- Two of these, end to end, enclose the rotors of a lobe pump for muddy flood water.
- Datum: midway between the shafts, on the half's outer end face. The shafts lie 90 mm above and below.
- Rotors sweep 249.4 mm in diameter and need 0.7 mm round them. The chamber is 240 mm long over both halves.
- Flat end plates, 304 × 456 mm, seal against the outer faces. M20 tie rods pass at 102 mm to each side, 192 mm up and down.
- Dowels of 10 mm at both end faces: 138 mm to each side, 105 mm up.
- A pipe box bolts to each side, 152 mm out. Its opening runs from 135 mm below to 35 mm above the datum and 68 mm into each half from their joint. Its M10 screws lie 17 mm from the outer face, at heights -150, -40 and 45 mm.
- 4.2 bar at stall; must drain against frost.
- 80 a year.

A chamber 240 mm deep is awkward to bore true, so each half is 120 mm long and a cutter reaches all of it. The half is symmetrical left to right. Turned round, the same casting makes the other half, and one sand pattern serves both.

Grey iron suits the shape and the load: at 4.2 bar the thinnest wall, 9.5 mm over the upper bore, is pulled at only about 9.5 MPa. The two bores run into each other, so top and bottom share the thrust on the chamber's whole height: 0.42 × 430.8 / (2 × 9.5). Bending of the tall sides weighs far more. Level with the lower shaft the side is 26.6 mm thick, and the port leaves 52 of its 120 mm. With top and bottom taken as hinges and no help from the end plates, that makes 0.42 × 125.4 × 90 × 120 / (52 × 26.6² / 6), about 93 MPa: nearly half of what an iron of 200 MPa bears. The clamped end plates take some of it, but how much is not worked out. So the first pair, bolted up between its end plates, must hold water at 6.3 bar, 1.5 times stall, before more are cast. The two bores are 250.8 mm. The outside has 1.5° of draft, which takes 3.1 mm over the length, so the port sides are cast 5 mm proud and milled flat to 304 mm across.

The outer end face has a groove 4 mm wide and 2.3 mm deep round both bores for an O-ring. The joint between the halves has none; flange sealant closes it. Dowel holes at both ends keep the bores in line. The tie-rod holes are 22 mm and leave about 8 mm of iron to the bore. A rib underneath gives the M24 drain plug enough thread at the lowest point.

The model, in FreeCAD:

```python
"""Casing half. The origin is the brief's datum; +y is up in the pump, and z runs from the outer end face to the joint."""

import math
import FreeCAD as App
import Part
from FreeCAD import Vector

RIGHT = Vector(1, 0, 0)
FRONT = Vector(0, -1, 0)
UP = Vector(0, 0, 1)
DOWN = Vector(0, 0, -1)
SIDES = (-1, 1)
PITCH = {4: 0.7, 6: 1, 8: 1.25, 10: 1.5, 12: 1.75, 16: 2, 20: 2.5}  # ISO coarse threads
CLEAR = {4: 4.5, 6: 6.6, 8: 9, 10: 11, 12: 13.5, 16: 17.5, 20: 22}  # their clearance holes
SHAFTS = 180
UPPER, LOWER = (0, SHAFTS / 2), (0, -SHAFTS / 2)
LOBE_AT = 80
LOBE_R = 45
CASING_LONG = 120
DRAFT = 1.5
DOWEL_D = 10
DOWEL_DEEP = 17
CASING_W, CASING_H, CASING_CORNER = 304, 456, 52
CHAMBER_D, DRAIN_RIB = 2 * (LOBE_AT + LOBE_R) + 0.8, (44, -240)  # the rib under the casing takes its drain plug
TIE_RODS = [(a, b) for a in (-102, 102) for b in (-192, 192)]
WET_DOWELS = [(s * 138, 105) for s in SIDES]
PORT_THREAD = 16
PLUG_THREAD = 23
WET_GROOVE = (4, 2.3)
WET_GROOVE_R = 129.5
PORT_HALF = 68
PORT_LOW = -135
PORT_TOP = 35
PORT_BOLT_X = 103
PORT_BOLT_ZS = (-150, -40, 45)


def at(x, y, z, way=UP):
    """A place whose z points along way, and whose y points along the part's +z if it can."""
    across = RIGHT if abs(way.z) > 0.999 else UP.cross(way)
    return App.Placement(Vector(x, y, z), App.Rotation(across, way.cross(across), way, "ZXY"))


def slope(height):
    return height * math.tan(math.radians(DRAFT))


def holes(d, spots, z0, z1, place=App.Placement()):
    cylinders = [Part.makeCylinder(d / 2, abs(z1 - z0), Vector(x, y, min(z0, z1))) for x, y in spots]
    return [c.transformed(place.toMatrix()) for c in cylinders]


def blind(d, spots, deep, place=App.Placement(), drill=None):
    """Holes that go down from the plane z = 0 of place: d wide and deep long, then the drill's run-on and point."""
    drill = drill or d - PITCH[d]
    end = deep + (2 if drill > d - 0.5 else 3 * (d - drill))
    shape = spun((0, 0), (d, 0), (d, -deep), (drill, -deep), (drill, -end), (0, -end - 0.3 * drill))
    return [shape.translated(Vector(x, y, 0)).transformed(place.toMatrix()) for x, y in spots]


def spun(*points):
    """The solid that an outline of (diameter, z) sweeps about z."""
    corners = [Vector(d / 2, 0, z) for d, z in points]
    return Part.Face(Part.makePolygon(corners + corners[:1])).revolve(Vector(0, 0, 0), UP, 360)


def outline(half, grow=0, r=30):
    """A symmetric polygon from its right half, grown all round, with rounded corners."""
    points = [Vector(a, b, 0) for a, b in half + [(-a, b) for a, b in half[::-1]]]
    outs = [(b - a).normalize().cross(DOWN) for a, b in zip(points, points[1:] + points[:1])]
    arcs = []
    for p, m, n in zip(points, outs[-1:] + outs, outs):
        centre = p + (m + n) * ((grow - r) / (1 + m.dot(n)))
        arcs.append((centre + m * r, centre + (m + n).normalize() * r, centre + n * r))
    edges = []
    for arc, following in zip(arcs, arcs[1:] + arcs[:1]):
        edges.append(Part.Arc(*arc).toShape())
        edges.append(Part.LineSegment(arc[2], following[0]).toShape())
    return Part.Wire(edges)


def drafted(lower, z0, upper, z1):
    return Part.makeLoft([lower.translated(Vector(0, 0, z0)), upper.translated(Vector(0, 0, z1))], True, True)


def wet_outline(sides=0, grow=0):
    """sides: what stands on the two port faces."""
    a, b = CASING_W / 2, CASING_H / 2
    quarter = [(a - CASING_CORNER, b), (a + sides, b - CASING_CORNER - sides)]
    return outline(quarter + [(x, -y) for x, y in quarter[::-1]], grow)


def slot(r, deep):
    """A slot of radius r round both shafts, up from z = 0."""
    y = SHAFTS / 2
    wire = Part.Wire([
        Part.Arc(Vector(r, y, 0), Vector(0, y + r, 0), Vector(-r, y, 0)).toShape(),
        Part.LineSegment(Vector(-r, y, 0), Vector(-r, -y, 0)).toShape(),
        Part.Arc(Vector(-r, -y, 0), Vector(0, -y - r, 0), Vector(r, -y, 0)).toShape(),
        Part.LineSegment(Vector(r, -y, 0), Vector(r, y, 0)).toShape(),
    ])
    return Part.Face(wire).extrude(Vector(0, 0, deep))


def wet_groove():
    """Round both chambers, up from the end face z = 0."""
    wide, deep = WET_GROOVE
    return slot(WET_GROOVE_R + wide / 2, deep).cut(slot(WET_GROOVE_R - wide / 2, deep))


CASING_DRAIN = at(0, DRAIN_RIB[1] + 4, CASING_LONG / 2, FRONT)


def drain_rib(grow):
    wide, low = DRAIN_RIB
    return outline([(wide / 2 + 8, 30 - CASING_H / 2), (wide / 2, low)], grow, 4)


def casing_casting():
    """Solid, before the core; it parts at its end z = 0."""
    body = drafted(wet_outline(5), 0, wet_outline(5, -slope(CASING_LONG)), CASING_LONG)
    rib = drafted(drain_rib(0), 0, drain_rib(-slope(CASING_LONG)), CASING_LONG)
    return body.fuse(rib).removeSplitter()


def casing_ports(reach):
    ports = Part.makeBox(2 * reach, PORT_TOP - PORT_LOW, 2 * PORT_HALF,
                         Vector(-reach, PORT_LOW, CASING_LONG - PORT_HALF))
    return ports.makeFillet(15, [e for e in ports.Edges if e.BoundBox.XLength > reach])


# Two halves, so that a cutter reaches the middle of the bores
port_screws = [(b, CASING_LONG - PORT_BOLT_X) for b in PORT_BOLT_ZS]
casing = casing_casting()
casing = casing.common(Part.makeBox(CASING_W, 2 * CASING_H, CASING_LONG, Vector(-CASING_W / 2, -CASING_H, 0)))
for chamber in holes(CHAMBER_D, [UPPER, LOWER], 0, CASING_LONG):
    casing = casing.cut(chamber)
casing = casing.cut(casing_ports(CASING_W))
casing = casing.cut(holes(CLEAR[20], TIE_RODS, 0, CASING_LONG))
casing = casing.cut(wet_groove())
casing = casing.cut(blind(DOWEL_D, WET_DOWELS, DOWEL_DEEP, at(0, 0, CASING_LONG), DOWEL_D - 0.2))
end_face = App.Placement(Vector(0, 0, 0), App.Rotation(Vector(0, 1, 0), 180))
casing = casing.cut(blind(DOWEL_D, WET_DOWELS, DOWEL_DEEP, end_face, DOWEL_D - 0.2))
for s in SIDES:
    port_face = at(s * CASING_W / 2, 0, 0, Vector(s, 0, 0))
    casing = casing.cut(blind(10, [(s * b, z) for b, z in port_screws], PORT_THREAD, port_face))
casing = casing.cut(holes(34, [(0, 0)], 0, 6, CASING_DRAIN))
casing = casing.cut(holes(24, [(0, 0)], -PLUG_THREAD, 0, CASING_DRAIN))

result = casing.removeSplitter()
Part.show(result)
```
